The hinge side of a sheet-metal cabinet is a jamb folded from 1.5 mm sheet: side wall, front face, and a lip that turns back along the door opening. The heavy doors try to twist it open. Ribs inside tie the three walls together.

From the inner corner of side wall and front face:
- Lip 57 mm across, ending 28.5 mm back; corner radius 1.5 mm
- A rack post stands right behind the lip's end
- Solid hinge blocks fill the corner, 25 mm wide and 20 mm deep; ribs go directly above and below each, and three more beside the cross rails
- From 28.5 mm across to the lip, the front face carries the door seals and must stay flat, free of welding heat
- Each hinge can be pulled forward with 1.1 kN, 13.5 mm from the side wall
- Hidden behind the lip, in dry nitrogen
- 1,320 a year

The rib has to join the jamb's walls without spoiling the sealing face, and its outline follows from that. It is a flat piece of 3 mm 304, laser-cut and TIG-welded.

It is 57 mm wide and reaches from the side wall to the lip. Over the first 25 mm, as wide as the hinge block, it touches the front face and can be welded there. Beyond that its edge steps back 4 mm. A weld behind the seal's land would pull the thin sheet out of flat, and the door would leak.

The rib is 27 mm deep, which leaves 1.5 mm to the post behind the lip. The corner at the side wall is chamfered 1.5 mm to clear the bend's radius.

Beside a hinge the rib is also welded to the block, so the hinge's pull goes into the side wall and the lip as well as the front face. It is hidden, so it is passivated and not polished.

CAD program (OpenSCAD, mm):

```openscad
// Jamb rib. Ties the jamb's walls together at the hinge pads and the rails, against the door's twist. It stands off behind the seal's land, which is not welded.

$fn = 96;

SHEET = 1.5;
PLATE = 3;
BEND = 2 * SHEET;  // outside radius
CORNER = 3;  // radius of laser-cut corners
JAMB = 60;
FRAME_D = 30;
HINGE_PAD = [25, 80];
JAMB_RELIEF = 4;

wide = JAMB - BEND;
pad = HINGE_PAD[0];
deep = FRAME_D - BEND;

module rib() {
    linear_extrude(height = PLATE, center = true)
        // rounds the inner corner at the relief
        offset(r = -CORNER / 2) offset(delta = CORNER / 2)
            polygon([
                [-SHEET, 0],
                [0, SHEET],
                [0, deep],
                [-wide, deep],
                [-wide, JAMB_RELIEF],
                [-pad, JAMB_RELIEF],
                [-pad, 0]
            ]);
}

rib();
```
